A clamp's shaft carries one straight arm at each end, which presses a contact block on a panel. Datum: the shaft axis, with the arm pointing forward.

- Shaft end: 21.95 mm hexagon, 22.4 mm long, two flats square to the arm; a taper plug spreads it. Its shoulder, 25.4 mm in diameter, keeps the arm 0.6 mm off the housing
- Shaft's retaining seat: 7.5 mm wide, on top, 8.5 mm from the axis and 11.5 mm out from that shoulder
- Contact block: 1.5 kg, on a face 12.7 mm above the axis, with M10 screws and 8 mm dowels alternating at 13 mm pitch, from 61 to 139 mm out
- Load: 1,155 N downward at 121 mm
- Room: 28 mm sideways from the shoulder
- Plant fitters change arms with hand tools
- 5,000 a year

The arm is flat and straight, so it is cut from C45 plate and milled to 23 mm. No die is needed, and another length is only another cut.

The bar is 25.4 mm high. Its weakest place is the first screw hole, where 12.5 mm of width remains: 1,155 N × 60 mm on 1,344 mm³ gives 52 MPa. The tooling face is milled 1 mm below the rest of the top, from 49.5 mm outward.

A 57 mm hub surrounds the socket and resists the spreading hexagon. The socket is broached 22 mm across flats after a 22.5 mm bore, which leaves the broach only the corners. Two M10 threads meet it: one from above for a dog screw in the shaft's seat, one from behind for a set screw on a flat. Both are reached from outside with a hexagon key.

CAD program (OpenSCAD, mm):

```openscad
// Arm. Z is the shaft's axis, with z = 0 at half the arm's width; X points forward and Y up.

$fn = 96;
eps = 0.01;

DRILL_POINT = 140;
LEAD_IN = 0.5;
BLOCK_BREAK = 0.3;
ARM_WIDTH = 23;
ARM_BREAK = 0.7;
ARM_HUB_D = 57;
ARM_BLEND = 10;
ARM_LENGTH = 147.5;
ARM_HEIGHT = 25.4;
ARM_STEP = 1;
ARM_STEP_X = 49.5;
ARM_HOLE_X = 61;
ARM_HOLE_PITCH = 13;
ARM_HOLES = 7;
ARM_SCREW_HOLE = 10.5;
ARM_DOWEL_HOLE = 8;
ARM_SCREW_XS = [for (k = [0:2:ARM_HOLES - 1]) ARM_HOLE_X + k * ARM_HOLE_PITCH];
ARM_DOWEL_XS = [for (k = [1:2:ARM_HOLES - 1]) ARM_HOLE_X + k * ARM_HOLE_PITCH];
HEX_AF = 22;
HEX_PILOT = 22.5;
HEX_MOUTH = 23.2;  // the mouth is narrower than the shaft's 25.4 mm shoulder, on which the hub's face stops
SET_TAP_D = 10;
SET_TAP_DEPTH = 22;
SET_TAP_DRILL = 8.5;
SET_TAP_DRILL_DEPTH = 25;

// Corners for z above zero, completed by their mirror image.
function both_ends(points) = concat(
    [for (i = [len(points) - 1:-1:0]) [points[i][0], -points[i][1]]],
    points
);

function point_length(d) = d / 2 / tan(DRILL_POINT / 2);

// A round piece about Z, from (diameter, z) corners.
module turned(points) {
    rotate_extrude()
        polygon([for (p = points) [p[0] / 2, p[1]]]);
}

// The room of a tapped hole below z = 0.
module tapped(d, depth, drill, drill_depth, lead = LEAD_IN) {
    turned([
        [0, eps], [d + 2 * lead, eps], [d + 2 * lead, 0], [d, -lead],
        [d, -depth], [drill, -depth],
        [drill, -drill_depth], [0, -drill_depth - point_length(drill)]
    ]);
}

// A convex outline at the arm's width, with its edges broken.
module broken_plate() {
    hull() {
        linear_extrude(ARM_WIDTH - 2 * ARM_BREAK, center = true)
            children();
        linear_extrude(ARM_WIDTH, center = true)
            offset(delta = -ARM_BREAK)
                children();
    }
}

// The blend between the hub and a bar whose upper side is at y = side.
module blend(side) {
    y = side + ARM_BLEND;
    x = sqrt(pow(ARM_HUB_D / 2 + ARM_BLEND, 2) - y * y);
    difference() {
        linear_extrude(ARM_WIDTH, center = true)
            polygon([[0, 0], [x, 0], [x, y]]);
        translate([x, y, 0]) {
            cylinder(r = ARM_BLEND, h = ARM_WIDTH + 2 * eps, center = true);
            for (end = [0, 1])
                mirror([0, 0, end])
                    translate([0, 0, ARM_WIDTH / 2 - ARM_BREAK])
                        cylinder(r1 = ARM_BLEND, r2 = ARM_BLEND + ARM_BREAK + eps, h = ARM_BREAK + eps);
        }
    }
}

// The arm before its tooling face is milled.
module arm_blank() {
    top = ARM_HEIGHT / 2 + ARM_STEP;
    bottom = -ARM_HEIGHT / 2;
    broken_plate()
        circle(d = ARM_HUB_D);
    broken_plate()
        translate([0, bottom])
            square([ARM_LENGTH, top - bottom]);
    blend(top);
    mirror([0, 1, 0])
        blend(-bottom);
}

module hex_bore() {
    turned(both_ends([
        [HEX_PILOT, (ARM_WIDTH + HEX_PILOT - HEX_MOUTH) / 2],
        [HEX_MOUTH, ARM_WIDTH / 2],
        [HEX_MOUTH, ARM_WIDTH / 2 + eps],
        [0, ARM_WIDTH / 2 + eps]
    ]));
    rotate(30)
        cylinder(r = HEX_AF / 2 / cos(30), h = 2 * ARM_WIDTH, center = true, $fn = 6);
}

// A hole through the bar from z = 0 down, with a countersink of lead.
module bar_hole(d, lead = 0) {
    translate([0, 0, -ARM_HEIGHT - eps])
        cylinder(d = d, h = ARM_HEIGHT + 2 * eps);
    if (lead > 0)
        translate([0, 0, -lead])
            cylinder(r1 = d / 2, r2 = d / 2 + lead + eps, h = lead + eps);
}

difference() {
    arm_blank();

    // tooling face
    translate([ARM_STEP_X, ARM_HEIGHT / 2, -ARM_WIDTH / 2 - eps])
        cube([ARM_LENGTH, ARM_HEIGHT, ARM_WIDTH + 2 * eps]);

    hex_bore();

    translate([0, ARM_HEIGHT / 2, 0])
        rotate([-90, 0, 0]) {
            for (x = ARM_SCREW_XS)
                translate([x, 0, 0])
                    bar_hole(ARM_SCREW_HOLE);
            for (x = ARM_DOWEL_XS)
                translate([x, 0, 0])
                    bar_hole(ARM_DOWEL_HOLE, BLOCK_BREAK);
        }

    // set screws, from above and from behind
    for (turn = [[-90, 0, 0], [0, -90, 0]])
        rotate(turn)
            translate([0, 0, ARM_HUB_D / 2])
                tapped(SET_TAP_D, SET_TAP_DEPTH, SET_TAP_DRILL, SET_TAP_DRILL_DEPTH);
}
```
